- Finger-turned lock for a drone's hinged cover. It stays on the craft; 3,000 a year.
- Datum: the turning axis, which runs aft from the face of a fixed post.
- It turns on a shoulder screw in that face: shoulder 4 mm across and 8 mm long, head 7 mm across. A rubber ring under the head, squeezed to 1.2 mm, presses the catch toward the post.
- The cover's wall reaches 4.7 mm from the post. Its round hole, 11 mm across, opens downward into a 7.7 mm slot, through which the cover lifts off.
- Two domes on the post, 0.2 mm high and of 1.3 mm radius, lie 3.9 mm to each side of the axis, to mark the locked place.
- A fixed block beside the axis, with its faces 3.1 mm below and to one side of it, can end the turn.
- Locked, the catch must clear a battery plug 6.2 mm below the axis.
- Crash knocks and vibration.

The cover's slot suggests the lock: a stem that passes one way round and not the other. I make it 10.5 mm across with flats 6.2 mm apart. Upright, it lets the 7.7 mm slot by; a quarter turn sets it crosswise, 1.4 mm over the wall on each side. The same flats meet the fixed block at both ends of the turn.

Glass-filled nylon is stiff and wears well, and moulding gives stem and knob in one piece. The stem is 5 mm long, so the knob runs just clear of the cover.

Two dimples in the stem's end drop over the domes when locked. To turn it, the fingers lift the catch 0.2 mm against the rubber ring, which is spring and brake in one. A 7.8 mm recess takes ring and screw head.

The knob is 19 x 11 mm, fluted for grip. Locked, its long side lies level and clears the plug by 0.7 mm. Two pockets keep its walls near 1.5 mm.

The model, in FreeCAD:

```python
"""Catch. The knob at the tail, along z. Crosswise, its flat stem locks the cover's keyhole; a quarter turn frees it.

The origin lies on the turning axis at the knob's inner face, 5 mm aft of the post's face. z runs aft; drawn locked, with x down.
"""

import math

import FreeCAD as App
import Part
from FreeCAD import Vector

DRAFT = 1
TAIL_X = 54.2
POST_X = (44.5, 49.5)
CATCH_X, CATCH_SIZE, CATCH_WALL = TAIL_X + 0.3, (4.5, 19, 11), 1.5
GRIP_R, GRIP_DEPTH = 2.5, 0.35  # flutes round the knob
STEM_D = 10.5
STEM_FLATS = 6.2
SHOULDER_L = 8
CATCH_HOLE, CATCH_RECESS = 4.2, 7.8
DETENT_AT, DETENT_R, DETENT_H = 3.9, 1.3, 0.2  # locked, two domes on the post lie in dimples of the stem, and the O-ring is their spring
RING_SQUEEZED = 1.2
CATCH_FLOOR = POST_X[1] + SHOULDER_L - RING_SQUEEZED - CATCH_X

thick, wide, high = CATCH_SIZE


def knob_outline(inset, z):
    """Rectangle with chamfered corners, all sides moved in by inset."""
    x, y = high / 2 - inset, wide / 2 - inset
    c = 1.2 - (2 - math.sqrt(2)) * inset
    points = [
        Vector(x, c - y, z), Vector(x, y - c, z),
        Vector(x - c, y, z), Vector(c - x, y, z),
        Vector(-x, y - c, z), Vector(-x, c - y, z),
        Vector(c - x, -y, z), Vector(x - c, -y, z),
    ]
    return Part.makePolygon(points + points[:1])


def rounded_rectangle(x, y, length, width, radius, z):
    """Rectangle centred on x, y with rounded corners."""
    arcs = []
    for i, (sx, sy) in enumerate([(1, 1), (-1, 1), (-1, -1), (1, -1)]):
        centre = Vector(x + sx * (length / 2 - radius), y + sy * (width / 2 - radius), z)
        angles = [math.radians(90 * i + a) for a in (0, 45, 90)]
        arcs.append([centre + Vector(radius * math.cos(a), radius * math.sin(a), 0) for a in angles])
    edges = []
    for i, arc in enumerate(arcs):
        edges.append(Part.Arc(*arc).toShape())
        edges.append(Part.LineSegment(arc[2], arcs[(i + 1) % 4][0]).toShape())
    return Part.Wire(edges)


def stem_outline(inset, z):
    """Circle with two flats, moved in by inset."""
    r, x = STEM_D / 2 - inset, STEM_FLATS / 2 - inset
    y = math.sqrt(r**2 - x**2)
    a, b, c, d = Vector(x, -y, z), Vector(x, y, z), Vector(-x, y, z), Vector(-x, -y, z)
    return Part.Wire([
        Part.LineSegment(a, b).toShape(),
        Part.Arc(b, Vector(0, r, z), c).toShape(),
        Part.LineSegment(c, d).toShape(),
        Part.Arc(d, Vector(0, -r, z), a).toShape(),
    ])


# Knob with its flutes
inset = thick * math.tan(math.radians(DRAFT))
knob = Part.makeLoft([knob_outline(0, 0), knob_outline(inset, thick)], True, True)
flute_x = high / 2 + GRIP_R - GRIP_DEPTH
flute_y = wide / 2 + GRIP_R - GRIP_DEPTH
flutes = []
for x, y in [(flute_x, wide / 8), (flute_x, -wide / 8), (0, flute_y)]:
    flute = Part.makeCone(GRIP_R, GRIP_R + inset, thick, Vector(x, y, 0))
    flutes += [flute, flute.rotated(Vector(0, 0, 0), Vector(0, 0, 1), 180)]
knob = knob.cut(flutes)

# Raised marks on the outer face
marks = []
for x, y in [(1.5 - high / 2, wide / 2 - 2.2), (high / 2 - 1.5, 2.2 - wide / 2)]:
    marks.append(Part.Face(rounded_rectangle(x, y, 2, 2.4, 0.5, thick)).extrude(Vector(0, 0, 0.8)))

# Hollows in the inner face
depth = thick - CATCH_WALL
inset = depth * math.tan(math.radians(DRAFT))
length, width = high - 2 * CATCH_WALL, (wide - STEM_D) / 2 - CATCH_WALL - 0.5
hollows = []
for side in (1, -1):
    y = side * ((wide + STEM_D) / 2 - 1) / 2
    hollows.append(Part.makeLoft([
        rounded_rectangle(0, y, length, width, 0.8, 0),
        rounded_rectangle(0, y, length - 2 * inset, width - 2 * inset, 0.8 - inset, depth),
    ], True, True))
knob = knob.cut(hollows)

# Stem
stem_l = CATCH_X - POST_X[1]
inset = stem_l * math.tan(math.radians(0.5))
stem = Part.makeLoft([stem_outline(0, 0), stem_outline(inset, -stem_l)], True, False)
catch = knob.multiFuse(marks + [stem]).removeSplitter()

# Dimples, screw hole and recess
dimples = [
    Part.makeSphere(DETENT_R + 0.03, Vector(0, side * DETENT_AT, POST_X[1] + DETENT_H - DETENT_R - CATCH_X))
    for side in (1, -1)
]
hole = Part.makeCylinder(CATCH_HOLE / 2, stem_l + thick, Vector(0, 0, -stem_l))
recess = Part.makeCylinder(CATCH_RECESS / 2, thick - CATCH_FLOOR, Vector(0, 0, CATCH_FLOOR))
catch = catch.cut(dimples).cut(hole).cut(recess)

result = catch.removeSplitter()
Part.show(result)
```
